We need a small right-angled bracket that serves two places in a toy figure, 60,000 a year.

Place A, the left shoulder:
- It bolts to the front of a 2 mm plate with M3 screws 25 and 35 mm from the plate's centre line; the plate's edge is at 39.
- Beside that edge it carries an arm post on an M3 stud. The post seats 41 mm from the centre line, with its axis 14.8 mm behind the plate's front face.
- A child may press 20 N down on the arm, 22 mm outboard of the post's seat.

Place B, the top of the head:
- It joins an upright board to a level one. M3 fixings in the upright board are 6 and 16 mm below the level board's underside.
- The level board's fixing is 14.8 mm ahead of the upright board's back face.
- The fixings are 4 mm from the boards' side edges, and the bracket may stand out 1 mm past them.

Both places ask for the same thing: holes 6 and 16 mm from the outer face of the other leg. With 1.2 mm sheet, 16 - 1.2 gives the 14.8 mm that the arm post and the level board need. So the legs are equal, 20 mm long with two 3.2 mm holes each, and one stamping serves both. It is 8 mm wide, flush with the boards' edges.

S355 steel is pierced, bent and parted in one die, then zinc plated. The inner bend radius is 0.6 mm, half the sheet thickness, because the leg stands only 0.8 mm clear of the plate's edge. With a radius equal to the sheet thickness, the bend would start 0.4 mm inside the edge and foul it by 0.07 mm, so the foot could not lie flat. The upright board's top edge, 2 mm below the level board, would meet the bend in the same way. At 0.6 mm the bend ends 0.2 mm short of both edges. So tight a bend needs a cold-forming grade such as S355MC.

The arm load is the weak case. It twists the leg by about 20 × 22.7 = 454 N mm. At the inner hole 4.8 mm of width is left, in two strips only twice as wide as they are thick. Taken as free strips they see 454 / (0.246 × 4.8 × 1.2²), about 267 MPa before any rise at the hole's edge, which is 30% above the steel's shear yield of 205 MPa. Fully yielded, they carry about 590 N mm, so the leg should not twist off, but the bracket is likely to take a small set, and this needs a test.

CAD program (FreeCAD, mm):

```python
"""Angle frame.

The foot lies on z = 0 and runs toward -x; the leg rises with its outer face at x = 0.
At the shoulder the foot is bolted to the plate, x points outboard and z backward, and x = 0 is 41 from the plate's centre line.
On the head the leg is bolted to the upright board, and z points down from the level board's underside.
"""

import FreeCAD as App
import Part
from FreeCAD import Vector

HOLE = 3.2
MARGIN = 4
CORNER = 1
SHEET = 1.2
BEND_R = SHEET / 2  # the bend ends clear of the plate's and the upright board's edges, 2 from the outer face
FOOT_HOLES = (6, 16)
ANGLE_HOLES = (6, 16)
leg_holes = ANGLE_HOLES

foot, leg = FOOT_HOLES[-1] + MARGIN, leg_holes[-1] + MARGIN
points = [(0, 0), (0, leg), (-SHEET, leg), (-SHEET, SHEET), (-foot, SHEET), (-foot, 0), (0, 0)]
section = Part.Face(Part.makePolygon([Vector(x, -MARGIN, z) for x, z in points]))
frame = section.extrude(Vector(0, 2 * MARGIN, 0))

inner = [e for e in frame.Edges if e.CenterOfMass.isEqual(Vector(-SHEET, 0, SHEET), 1e-4)]
frame = frame.makeFillet(BEND_R, inner)
outer = [e for e in frame.Edges if e.CenterOfMass.isEqual(Vector(0, 0, 0), 1e-4)]
frame = frame.makeFillet(BEND_R + SHEET, outer)

corners = [
    e for e in frame.Edges
    if abs(abs(e.CenterOfMass.y) - MARGIN) < 1e-4
    and (abs(e.CenterOfMass.x + foot) < 1e-4 or abs(e.CenterOfMass.z - leg) < 1e-4)
]
frame = frame.makeFillet(CORNER, corners)

for x in FOOT_HOLES:
    frame = frame.cut(Part.makeCylinder(HOLE / 2, SHEET, Vector(-x, 0, 0)))
for z in leg_holes:
    frame = frame.cut(Part.makeCylinder(HOLE / 2, SHEET, Vector(-SHEET, 0, z), Vector(1, 0, 0)))

result = frame
Part.show(result)
```
